Between the copper and the iron of a stator tooth we need insulation, one piece for each side of the tooth. Take the motor's axis as datum, with x along the tooth and y across it.

The tooth's flank lies at y = 2.5 mm, from the shoe at x = 18.8 to the yoke at x = 24.6, with 0.3 mm radii in the iron's corners. The shoe's back ends at y = 3.65. The yoke's face runs out to y = 6.59, where the next tooth begins. The iron is 22.4 mm long. At each end a plastic cap leaves a rebate 2 mm high round the tooth for the insulation's end.

The coil needs at least 5.2 mm between shoe and yoke, and wire is wound straight onto this piece under tension. The finished coil reaches y = 4.85 mm at the shoe and 6.05 mm at the yoke. Epoxy resin, cast under vacuum, then fills the slots. The test is 1500 V for a minute, with about 2 mm of surface path from wire to iron. The winding runs at about 100 °C. Quantity: 2.4 million a year.

A moulded wall thin enough for this slot would be hard to fill, so I use 0.25 mm PET film, cut flat on a steel-rule die and folded into a channel as it is pushed onto the tooth. PET stands about 130 °C, which covers the winding.

The channel lies on the flank and turns outward along shoe and yoke. It leaves 5.3 mm for the coil. At the shoe it runs to y = 4.7 mm, 1.05 mm past the iron's edge, so that wire cannot reach the corner. At the yoke it stops at 6.3 mm, just short of the next tooth.

It is 26 mm long and stands 1.8 mm past the iron at each end. With the film's own thickness that gives a path of about 2 mm at the ends. Along the slot the bare film misses this: round its long edges the path is only 0.25 + 0.25 = 0.5 mm at the yoke and 0.25 + 1.05 = 1.3 mm at the shoe. There the resin has to insulate. At 10 kV/mm, a low figure for epoxy, 0.5 mm stands 5 kV, against the test's peak of 2.1 kV. So the 1500 V test must wait until the resin has cured, and the resin must leave no voids along these edges. The remaining 0.2 mm in each rebate allows for a short stack. The folds have a 0.5 mm outside radius, which clears the iron's corners. The coil holds the piece once wound.

The part in CadQuery (millimetres):

```python
"""Slot liner. A channel of film along one side of a tooth. It stands past the iron at both ends: 2 of creepage from the wire, which the resin then seals."""

import cadquery as cq

SHEET = 0.35
SHEETS = 64
STACK = SHEETS * SHEET
TOOTH_W = 5
SHOE_X = 18.8
YOKE_X = 24.6
LINER_T, LINER_SHOE_Y, LINER_YOKE_Y = 0.25, 4.7, 6.3
LINER_LAP = 1.8
COIL_X0 = SHOE_X + LINER_T
COIL_X1 = YOKE_X - LINER_T

y0, y1 = TOOTH_W / 2, TOOTH_W / 2 + LINER_T
liner = (
    cq.Workplane("XY")
    .polyline([(SHOE_X, LINER_SHOE_Y), (SHOE_X, y0), (YOKE_X, y0), (YOKE_X, LINER_YOKE_Y),
               (COIL_X1, LINER_YOKE_Y), (COIL_X1, y1), (COIL_X0, y1), (COIL_X0, LINER_SHOE_Y)])
    .close()
    .extrude(STACK / 2 + LINER_LAP, both=True)
)
liner = liner.edges("|Z and <Y").fillet(2 * LINER_T)
liner = liner.edges(
    cq.selectors.BoxSelector((COIL_X0 - 0.1, y1 - 0.1, -STACK / 2), (COIL_X1 + 0.1, y1 + 0.1, STACK / 2))
).fillet(LINER_T)

result = liner
```
